Twelve plain bearings a year are needed for the shoulder hinges of a wearable mechanical arm. Each goes into a steel tube 25 mm thick with 3 mm walls, reamed to 14 mm H7 through both, and turns on an alloy steel journal of 11.92 mm. On one side the fixed link lies 1 mm away; on the other a plastic thrust washer, 16 mm outside, runs against the tube's face. Motion is slow and by hand, with grease at assembly, in dusty air, and the worst load is a tilt of 47 N m. The end play is 0.2 mm.

Slow swinging under a heavy tilt suits greased phosphor bronze, and at this number the bush is simply turned from bar. It runs right through the tube, so both walls hold it. Between them it is a 1 mm shell with nothing behind it, so the walls are taken to bear the whole tilt: 47,000 / 22 gives about 2,140 N on each. The far wall backs only 2.5 mm of the bore, as the bush ends 0.2 mm short and has a 0.3 mm chamfer, and 2,140 / (12 × 2.5) gives about 71 MPa there. For the worst load in slow motion that will do: hard-drawn phosphor bronze yields at 250 MPa or more.

The outside is 14.04 mm, a light press in the reamed seat. Pressing closes the 12 mm bore by up to 0.03 mm, which still leaves 0.05 mm of clearance on the journal's diameter. An 18 mm flange, 0.8 mm thick, fills the 1 mm gap to the fixed link except for the 0.2 mm of play. The barrel is 24.8 mm long and ends 0.2 mm below the tube's far face, so the thrust washer runs on steel and can't push the bush out. Chamfers of 0.3 mm ease it into the seat and onto the journal.

The model, in build123d:

```python
"""Bush."""

from build123d import *

SMALL = 25
JOURNAL = 12
BUSH_SEAT = 14  # H7
END_PLAY = 0.2
LEAD_IN = 0.3
GAP = 1  # between two links
BUSH_D = BUSH_SEAT + 0.04
BUSH_FLANGE_D, BUSH_FLANGE = 18, GAP - END_PLAY


def bronze_bush(through):
    """For a link so thick; the flange lies under z = 0."""
    with BuildPart() as bush:
        with BuildSketch():
            Circle(BUSH_D / 2)
        extrude(amount=through - END_PLAY)
        with BuildSketch():
            Circle(BUSH_FLANGE_D / 2)
        extrude(amount=-BUSH_FLANGE)
        Hole(JOURNAL / 2)
        rims = bush.edges().filter_by(GeomType.CIRCLE).group_by(Axis.Z)
        chamfer([*rims[-1], rims[0].sort_by(SortBy.RADIUS)[0]], LEAD_IN)
    return bush.part


with BuildPart() as bush:
    add(bronze_bush(SMALL))

result = bush.part
```
